A technician pulls a 1 kg power supply out of a running server by this handle, and may yank it with 150 N while the unit is still locked. It mounts on a 1 mm steel front panel with two 3.2 mm holes, one above the other and 25.5 mm apart, reached from inside. Midway between them sits a lamp 6 mm across, which must stay visible from the side. Measured from the holes' line, an inlet's flange begins 4.3 mm to one side and fan screws 7.1 mm to the other; the case ends 19 mm below the lamp and 21 mm above it. Nothing may stand out more than 45 mm, and a 14 mm cord strap is wound round the grip. Warm exhaust air passes it, so it must be flame-rated V0. Make 200,000 a year.

With so little width, the handle is a flat upright loop, 6 mm thick, 33 mm high and 36 mm deep. Its opening is 18 x 30 mm: the lamp shows from the side, the strap fits, and one finger goes in. The edges of the case would allow only 5 mm more height.

I mould it in PA6-GF30 V0. The grip bar is 6 mm deep and the legs are 7.5 mm high. All are cored from one side to leave 2 mm walls, so that they cool evenly. As a simple beam over 25.5 mm, the bar sees 956 N·mm on 32 mm³, which is 30 MPa.

The feet stay solid for 12 mm, with 2.3 mm pilot holes 10 mm deep for 2.9 mm tapping screws from inside the panel. About 8.5 mm of thread carries 75 N a screw, roughly 1 MPa in shear. The outer corners are cut at 6.5 mm, and the edges are chamfered for the finger.

The part in build123d (millimetres):

```python
"""Handle. About the middle of its feet."""

from build123d import *

HANDLE_Z = 19
HANDLE_W = 6
HANDLE_H = 33
HANDLE_OUT = 36
LEG_H, BAR, HANDLE_CHAMFER, HANDLE_PILOT, PILOT_DEEP, HANDLE_WALL = 7.5, 6, 6.5, 2.3, 10, 2
HANDLE_SCREWS = [HANDLE_Z + s * (HANDLE_H - LEG_H) / 2 for s in (-1, 1)]
SIDE = Plane.XZ                                             # sketches in x and z; offset(-y) lies at y

h, c, inner = HANDLE_H / 2, HANDLE_CHAMFER, HANDLE_H / 2 - LEG_H
with BuildPart() as handle:
    with BuildSketch(SIDE) as loop:
        Polygon((1, -h), (1, -inner), (BAR - HANDLE_OUT, -inner), (BAR - HANDLE_OUT, inner), (1, inner), (1, h), (c - HANDLE_OUT, h), (-HANDLE_OUT, h - c),
                (-HANDLE_OUT, c - h), (c - HANDLE_OUT, -h), align=None)
        fillet([v for v in loop.vertices() if v.X < 0], 1.8)
    extrude(amount=HANDLE_W / 2, both=True, taper=1)
    chamfer([e for e in handle.edges() if abs(e.center().Y) > HANDLE_W / 2 - 0.01], 0.6)
    split(bisect_by=Plane.YZ, keep=Keep.BOTTOM)
    with BuildSketch(SIDE.offset(-HANDLE_W / 2)) as core:            # cored from the far side
        add(offset(loop.sketch_local, -HANDLE_WALL, mode=Mode.PRIVATE))
        Rectangle(2 * (PILOT_DEEP + HANDLE_WALL), HANDLE_H, mode=Mode.SUBTRACT)
        fillet(core.vertices().group_by(Axis.X)[-1], 1)
    extrude(amount=HANDLE_W - HANDLE_WALL, taper=1, mode=Mode.SUBTRACT)
    with Locations([Plane((0, 0, z - HANDLE_Z), z_dir=(1, 0, 0)) for z in HANDLE_SCREWS]):
        Hole(HANDLE_PILOT / 2, PILOT_DEEP)

result = handle.part
```
